Lower cover of a drone's nose. It shields the plugs above a metal tray and the leads under it. Origin at the drone's centre, nose toward -y; heights from the tray's underside.

- Canopy rim above, at +44 mm: 354 mm wide, from y = -211 to -390, its front flanks square to the arms. The outlines must match.
- Arm stubs, 41.3 mm square, undersides at +2, pass out through those flanks. Tray and rails run out at the rear.
- Four posts end at -35, with M3 threads at (±73, -318) and (±112, -236).
- A camera, 0.1 kg with its bracket, hangs below on M3 bolts at (±12, -317).
- Behind it two pumps and a radar hang from the tray on a bracket, under the rear of the tub: tops at -65, foremost face at y = -255. They unscrew.
- Aerials, 10 mm thick, hang through at (±134, -294); leads leave through a 30 mm grommet at (-50, -256).
- Sun, rain, pesticide. Removable for service. 400 a year.

A thin shell of this size at 400 a year suits vacuum forming over a raised tool; an injection mould would stand idle. ASA bears sun and rain. Solvents in some pesticide concentrates can craze it, most of all round tight screws, so spills must be washed off at once, and a screwed-down sample should be tried in the concentrates before sheet is ordered.

The upper walls follow the canopy's outline and lean 3°, so the shell leaves the tool. From 7 mm below the tray the sides slope in by another 41 mm to a floor that rests on the posts. That floor is still about 260 mm wide, so the outer posts at ±112 land on it. The wall is 1.4 mm, with the lower edges rounded so the sheet doesn't thin at a corner.

Routing opens what forming can't: slots 42.8 mm wide for the stubs, open at the top so the tub comes off downward, and a rear end cut down to clear tray and rails. The radar and pumps must come off first: they leave only 29 mm under the floor, and the rim has to drop 41 mm to pass the stubs. The aerials get 12.7 mm holes. Seven 3.6 mm holes are drilled in a jig: four for the posts, two for the camera and one as a drain, since splashes will get in.

The model, in FreeCAD:

```python
"""Nose tub. Here z is measured from the ground; the tray's underside is at z = 477.46."""

import math
import FreeCAD as App
import Part
from FreeCAD import Vector


def sin(a):
    return math.sin(math.radians(a))


def cos(a):
    return math.cos(math.radians(a))


def tan(a):
    return math.tan(math.radians(a))


ROTOR_X, ROTOR_Y, ARM_Z, SWEEP = 645, 620, 500, 32.5
CORNERS = {"front left": (1, -1), "front right": (-1, -1), "rear left": (1, 1), "rear right": (-1, 1)}
SQUARE = 41.275
FRAME_TOP, FRAME_LOW = ARM_Z + SQUARE / 2, ARM_Z - SQUARE / 2
STUB_FROM = 583
DECK_T = 1.9
BIG_GROMMET = (30, 24, 35, 1.5)
TUB_LEAD = (-50, -256)
AERIAL_STATION = 606
AERIAL_HOLE = 12.7
CAMERA_FACE = -335
BRACKET_SCREW_X = 12
BOARD_AT = (0, -284)
COVER_WALL, COVER_DRAFT, COVER_HALF, COVER_STATION, CORNER_R, END_R = 1.4, 3, 177, STUB_FROM + 1.5, 30, 14
NOSE_PLAN = (-211, -390, 100)
TUB_POST, TUB_POSTS = 35, [(73, -318), (112, -236)]  # four posts hang the tub from the tray
TUB_Z, TUB_KNEE, TUB_TAPER, TUB_REAR_TAPER, TUB_ROUND = FRAME_LOW - DECK_T - TUB_POST - COVER_WALL, 470, 44, 13, (4, 6)
STUB_GATE = SQUARE + 1.5  # slots for the stubs
TUB_TRIM = (NOSE_PLAN[0] - END_R - 1, TUB_KNEE - 2)


def both_sides(half):
    """A whole outline from its half at +x."""
    return [*half, *[(-x, y) for x, y in reversed(half)]]


def rod(at, way, d, length):
    return Part.makeCylinder(d / 2, length, at, way)


def brick(x0, x1, y0, y1, z0, z1):
    return Part.makeBox(x1 - x0, y1 - y0, z1 - z0, Vector(x0, y0, z0))


def plan_corners(plan, by, end_by=None):
    """A cover's corners, anticlockwise and moved inward, each with its radius."""
    near, free, r = plan
    way = math.copysign(1, free)
    reach = ROTOR_X * cos(SWEEP) + ROTOR_Y * sin(SWEEP) - COVER_STATION - by
    x, y = COVER_HALF - by, abs(free) - by
    less = by if end_by is None else 0
    half = [
        (x, near + way * (end_by or by), END_R - less),
        (x, way * (reach - x * cos(SWEEP)) / sin(SWEEP), CORNER_R - less),
        ((reach - y * sin(SWEEP)) / cos(SWEEP), way * y, r - by),
    ][::int(way)]
    return [*half, *[(-x, y, r) for x, y, r in half[::-1]]]


def plan_outline(plan, z, by, end_by=None):
    corners = plan_corners(plan, by, end_by)
    points = [Vector(x, y, z) for x, y, r in corners]
    arcs = []
    for i, (x, y, r) in enumerate(corners):
        p = points[i]
        u = (points[i - 1] - p).normalize()
        v = (points[(i + 1) % len(points)] - p).normalize()
        half = math.degrees(u.getAngle(v)) / 2
        start, end = p + u * (r / tan(half)), p + v * (r / tan(half))
        middle = p + (u + v).normalize() * (r / sin(half) - r)
        arcs.append((start, middle, end))
    edges = []
    for i, (start, middle, end) in enumerate(arcs):
        edges.append(Part.Arc(start, middle, end).toShape())
        edges.append(Part.LineSegment(end, arcs[(i + 1) % len(arcs)][0]).toShape())
    return Part.Wire(edges)


Z = Vector(0, 0, 1)

ARMS = [
    App.Placement(Vector(sx * ROTOR_X, sy * ROTOR_Y, ARM_Z), App.Rotation(Z, sy * (90 - sx * (90 - SWEEP))))
    for sx, sy in CORNERS.values()
]
TRAY_Z = FRAME_LOW - DECK_T
CAMERA_HANG = (BRACKET_SCREW_X, CAMERA_FACE + 18)
SENSOR_POINTS = both_sides([CAMERA_HANG])
AERIALS = [arm.multVec(Vector(-AERIAL_STATION, 0, TRAY_Z - ARM_Z)) for arm in ARMS[:2]]
TUB_POINTS = both_sides(TUB_POSTS)
TUB_HOLES = [
    rod(Vector(x, y, TUB_Z - 0.5), Z, 3.6, COVER_WALL + 2)
    for x, y in [*TUB_POINTS, *SENSOR_POINTS, BOARD_AT]
]  # the last is a drain
GATE_STATIONS = (STUB_FROM - 12, STUB_FROM + 20)
TUB_GATE_Z = FRAME_LOW - 0.8


def stub_gates(arms, z0, z1):
    gate = brick(-GATE_STATIONS[1], -GATE_STATIONS[0], -STUB_GATE / 2, STUB_GATE / 2, z0 - ARM_Z, z1 - ARM_Z)
    return [gate.transformed(arm.toMatrix()) for arm in arms]


def tub_body(wall, past=0):
    """The nose tub's outside before trimming, or with a wall the room in it."""
    knee, floor = TUB_KNEE + 0.5 * wall, TUB_Z + wall
    outlines = [plan_outline(NOSE_PLAN, floor, TUB_TAPER + 0.3 * wall, TUB_REAR_TAPER + 0.7 * wall)]
    for z in (knee, FRAME_TOP + past):
        outlines.append(plan_outline(NOSE_PLAN, z, wall + (FRAME_TOP - z) * tan(COVER_DRAFT)))
    body = Part.makeLoft(outlines, True, True)
    for z, r in zip((knee, floor), TUB_ROUND):
        edges = [e for e in body.Edges if all(abs(v.Z - z) < 0.005 for v in e.Vertexes)]
        body = body.makeFillet(r - wall, edges)
    return body


def tub_windows():
    """For the leads' grommet."""
    return rod(Vector(*TUB_LEAD, TUB_Z - 2 * COVER_WALL), Z, BIG_GROMMET[0], 4 * COVER_WALL)


tub = tub_body(0)
tub = tub.cut(tub_body(COVER_WALL, 1))
tub = tub.cut([brick(-200, 200, TUB_TRIM[0], 0, TUB_TRIM[1], 600), *stub_gates(ARMS[:2], TUB_GATE_Z, 600)])
tub = tub.cut(tub_windows())
tub = tub.cut([rod(at, -Z, AERIAL_HOLE, TUB_POST) for at in AERIALS])
tub = tub.cut(TUB_HOLES)

result = tub
Part.show(result)
```
